A gearmotor drives the screw of a scissor lift, and this cross wall of the welded base holds it. Datum: the screw's axis, set by the thrust bearing's bore in another wall 90 mm behind.

- In front: an adapter plate with four M8 at 172 x 48 mm and two 8 mm dowels 172 apart. Four M10 screw heads, 16 mm across, stand out of its back on a 100 circle.
- Through the middle: a coupling of 65 mm.
- Behind: a guard with M5 screws 61 to each side and 14 below.
- A cable post in front: two M6, 136 to one side, 10 and 32 below.
- Cheeks: 201 to each side. Pivot lugs are welded in front, 157 to 172 out, and pull forward with 13 kN each; ties behind them, 94 to 201 out and 20 thick, centred on the axis's height, hold against it.
- Arms sweep past beyond 145 out: stay within 12 above the axis there.
- Motor torque 105 N m. 300 a year.

The ties stand straight behind the lugs, so their pull passes through the wall's thickness and hardly bends it. 15 mm of S355 is enough, and it gives full threads for the M8 screws and 10.5 mm of seat for the dowels. At 105 N m each dowel sees about 610 N.

The plate is laser cut. A 70 mm hole lets the coupling through, and four 18 mm holes take the M10 heads, so the adapter can lie flat. Some 6 mm of steel stays between them.

The middle is 116 mm high to surround those holes. Toward the cheeks the wall runs from 40 below the axis to only 10 above, which keeps it under the arms.

Threads and dowel holes are drilled after welding, in a jig plugged into the thrust bearing's bore, so that motor and screw line up. The cable post's upper M6 hole is blind: right through, it would come out on the lower edge of a tie, where drill and tap would cut into the weld. It has 9 mm of thread, for an M6 x 12 screw that goes 8 mm deep through the post's 4 mm sheet. The core hole is 12 mm deep, and the drill's point, 1.5 mm long, ends 1.5 mm short of the back.

CAD program (build123d, mm):

```python
"""Motor wall."""

import math
from collections import namedtuple
from functools import cache
from build123d import *

DOWN = (0, 0, -1)
SIDES = (-1, 1)
CUT = Mode.SUBTRACT
PITCH = {3: 0.5, 4: 0.7, 5: 0.8, 6: 1.0, 8: 1.25, 10: 1.5, 12: 1.75}
Holes = namedtuple("Holes", "at d depth kind along blind sink pitch", defaults=("plain", DOWN, False, 0, 0))


def level(points, z):
    return [(x, y, z) for x, y in points]


def pairs(*points):
    """Points on the left and on the right."""
    return [(side * p[0], *p[1:]) for p in points for side in SIDES]


def polar(r, angle, centre=(0, 0)):
    return centre[0] + r * math.cos(math.radians(angle)), centre[1] + r * math.sin(math.radians(angle))


def circle_of(count, pcd, start=0, centre=(0, 0)):
    return [polar(pcd / 2, start + 360 * k / count, centre) for k in range(count)]


def corners(width, length, centre=(0, 0)):
    return [(centre[0] + a * width / 2, centre[1] + b * length / 2) for a in SIDES for b in SIDES]


CHEEK_X = 201  # inner face of the lift's cheeks
SCREW_Z = 204
CHEEK_FOOT = 160
MOTOR_WALL_T = 15


def profile(points):
    """A flat face through corners (u, v) or (u, v, radius)."""
    turn = sum(a[0] * b[1] - a[1] * b[0] for a, b in zip(points, [*points[1:], points[0]]))
    with BuildSketch(mode=Mode.PRIVATE) as outline:
        Polygon(*[p[:2] for p in (points if turn > 0 else points[::-1])], align=None)
        for u, v, radius in (p for p in points if len(p) > 2):
            fillet(outline.vertices().sort_by_distance((u, v, 0))[0], radius)
    return outline.face()


def turned(points, mode=Mode.ADD):
    """A body of revolution about z through (diameter, z)."""
    return revolve(Plane.XZ * profile([(d / 2, z) for d, z in points]), Axis.Z, mode=mode)


def symmetric(half):
    return [*half, *[(-p[0], *p[1:]) for p in reversed(half)]]


def drill(rows):
    """Cuts rows of holes. A blind thread has three pitches of core hole beyond it."""
    cutters = []
    for row in rows:
        side = [(row.sink, 0), (row.d, (row.sink - row.d) / 2)] if row.sink else [(row.d, 0)]
        side.append((row.d, row.depth))
        if row.kind == "tap" and row.blind:
            side += [(row.d - PITCH[row.d], row.depth), (row.d - PITCH[row.d], row.depth + 3 * PITCH[row.d])]
        cutter = turned([(0, 0), *side, (0, side[-1][1])], Mode.PRIVATE)
        cutters += [Plane(p, z_dir=row.along).location * cutter for p in row.at]
    if cutters:
        add(cutters, mode=CUT)


def plate(outline, t, holes=(), windows=()):
    with BuildPart() as flat:
        with BuildSketch():
            add(outline if isinstance(outline, Face) else profile(outline))
            for window in windows:
                add(profile(window), mode=CUT)
        extrude(amount=t)
        drill(holes)
    return flat.part


LIFT_SCREWS = circle_of(4, 100, 45)
ADAPTER_SCREWS, ADAPTER_DOWELS = corners(172, 48), pairs((86, 0))
CABLE_POST_SCREWS = [(136, -32), (136, -10)]
HOOD_SCREWS = pairs((61, 14))
MOTOR_WALL_HOLES = [*[Holes(level(at, MOTOR_WALL_T), d, MOTOR_WALL_T, "tap") for at, d in ((ADAPTER_SCREWS, 8), (CABLE_POST_SCREWS[:1], 6), ([(x, -z) for x, z in HOOD_SCREWS], 5))],
                    Holes(level(CABLE_POST_SCREWS[1:], MOTOR_WALL_T), 6, 9, "tap", blind=True),  # a tie is welded on behind it
                    Holes(level(ADAPTER_DOWELS, MOTOR_WALL_T), 8, 10.5, "ream", blind=True)]
WALL_END = [(CHEEK_X, CHEEK_FOOT + 4 - SCREW_Z), (CHEEK_X, 10)]  # low enough for the arms to pass over


@cache
def make_motor_wall():
    """The coupling and the heads of the reducer's screws pass through it.

    Drawn lying flat: the screw's axis is z, y points up in the robot, and the front face is at z = 15.
    """
    ways = [Holes(level(at, MOTOR_WALL_T), d, MOTOR_WALL_T) for at, d in (([(0, 0)], 70), (LIFT_SCREWS, 18))]
    return plate(symmetric([(55, -58, 20), (110, WALL_END[0][1], 20), *WALL_END, (124, WALL_END[1][1], 20), (98, 36, 16), (52, 58, 16)]), MOTOR_WALL_T, MOTOR_WALL_HOLES + ways)


result = make_motor_wall()
```
